Design the pinion that a servo motor carries in the first joint of a robot arm. Distances are from the motor's flange, along its shaft.

- It drives a wheel of 97 teeth, module 2, 20° pressure angle, at 125 mm centres. The wheel's teeth lie from 41 to 61 mm.
- The wheel's teeth are thinned by 0.04 mm. The mesh should have 0.08 mm of backlash in all.
- The shaft is 22 mm in diameter and 45 mm long, with a 28 mm collar that ends at 9 mm. It has a 6 x 6 x 25 key centred at 28 mm, and an M6 thread in its end for a screw with a 28 x 3 washer.
- The room is 68 mm across and ends at 64 mm.
- Torque is 6.4 N m rated and 19.2 N m at peak, in both directions, at up to 3,820 rpm in grease.
- Costly finishing of the teeth should be avoided.
- 800 a year.

125 mm centres with a 97-tooth wheel of module 2 leave 28 teeth. At peak the teeth carry 19.2 / 0.028 = 686 N. Over 20 mm of contact that is a root stress of about 686 / (20 × 2 × 0.35) = 49 MPa. The flanks see about 600 MPa, by estimate. Tempered steel should bear both, so I don't harden the teeth.

I turn the blank from tempered 42CrMo4, broach the keyway, grind the bore, and hob the teeth last, true to that bore. No heat treatment follows to distort them, so they need no grinding. They are thinned by 0.04 mm.

The teeth are 22 mm long and overlap the wheel by 1 mm at each end. The shaft reaches only 5 mm into them, so a 40 mm hub runs back along it to the motor's collar. At the other end a 32 mm recess, 16 mm deep, takes washer and screw head. Its shoulder lies 1 mm past the shaft's end, so the screw clamps the pinion against the collar.

The model, in FreeCAD:

```python
"""J1 pinion, for the arm's first joint. z = 0 is its free end, 62 mm from the motor's flange, and z rises toward the flange."""

import math
import FreeCAD as App
import Part
from FreeCAD import Vector

J1_MODULE = 2
J1_PINION_TEETH = 28
BIG = dict(shaft=22, key=(6, 25))


def tip_d(module, teeth):
    return module * (teeth + 2)


EDGE_BREAK = 0.5
BACKLASH = 0.04  # comes off each gear's teeth
GEAR = (J1_MODULE, J1_PINION_TEETH, 22)
KEYWAY = (BIG["key"][0], BIG["shaft"] / 2 + 2.8)  # DIN 6885: width, floor from the axis


def lathe_blank():
    """The outside and the bore as (radius, z) corners, with each sharp edge broken."""
    tip, shaft = tip_d(J1_MODULE, J1_PINION_TEETH) / 2, BIG["shaft"] / 2
    outside = [(tip - EDGE_BREAK, 0), (tip, EDGE_BREAK), (tip, 22 - EDGE_BREAK), (tip - EDGE_BREAK, 22),
               (20, 22), (20, 53 - EDGE_BREAK), (20 - EDGE_BREAK, 53)]
    bore = [(16 + EDGE_BREAK, 0), (16, EDGE_BREAK), (16, 16),
            (shaft + EDGE_BREAK, 16), (shaft, 16 + EDGE_BREAK), (shaft, 53 - EDGE_BREAK), (shaft + EDGE_BREAK, 53)]
    points = [Vector(r, 0, z) for r, z in outside + bore[::-1]]
    profile = Part.Face(Part.makePolygon(points + points[:1]))
    return profile.revolve(Vector(0, 0, 0), Vector(0, 0, 1), 360)


def tooth_gaps(module, teeth, face):
    """The gaps between involute teeth of 20 degrees; a tooth stands on +x."""
    pitch, pressure = module * teeth / 2, math.radians(20)
    base, root, tip = pitch * math.cos(pressure), pitch - 1.25 * module, pitch + module + 0.3
    involute = lambda a: math.tan(a) - a
    half = lambda r: math.pi / (2 * teeth) + BACKLASH / (2 * pitch) - involute(pressure) + involute(math.acos(min(base / r, 1)))
    corner = 0.3 * module
    radii = [root + corner + (tip - root - corner) * k / 2 for k in range(3)]
    flanks = [[Vector(r * math.cos(half(r)), way * r * math.sin(half(r)), -1) for r in radii] for way in (-1, 1)]
    floor = [Vector(root, way * (root * half(radii[0]) - corner), -1) for way in (-1, 1)]
    edges = [
        Part.Arc(*flanks[0]).toShape(),
        Part.LineSegment(flanks[0][2], flanks[1][2]).toShape(),
        Part.Arc(*flanks[1][::-1]).toShape(),
        Part.LineSegment(flanks[1][0], floor[1]).toShape(),
        Part.LineSegment(floor[1], floor[0]).toShape(),
        Part.LineSegment(floor[0], flanks[0][0]).toShape(),
    ]
    gap = Part.Face(Part.Wire(edges)).extrude(Vector(0, 0, face + 2))
    return [gap.rotated(Vector(0, 0, 0), Vector(0, 0, 1), 360 * (k + 0.5) / teeth) for k in range(teeth)]


def keyway(width, floor, start, end):
    return Part.makeBox(floor, width, end - start, Vector(0, -width / 2, start))


# the blank's seam lies in a tooth gap and in the keyway, so that no tooth is split
blank = lathe_blank().rotated(Vector(0, 0, 0), Vector(0, 0, 1), 180 / J1_PINION_TEETH)
pinion = blank.cut([*tooth_gaps(*GEAR), keyway(*KEYWAY, 15, 54)])

result = pinion
Part.show(result)
```
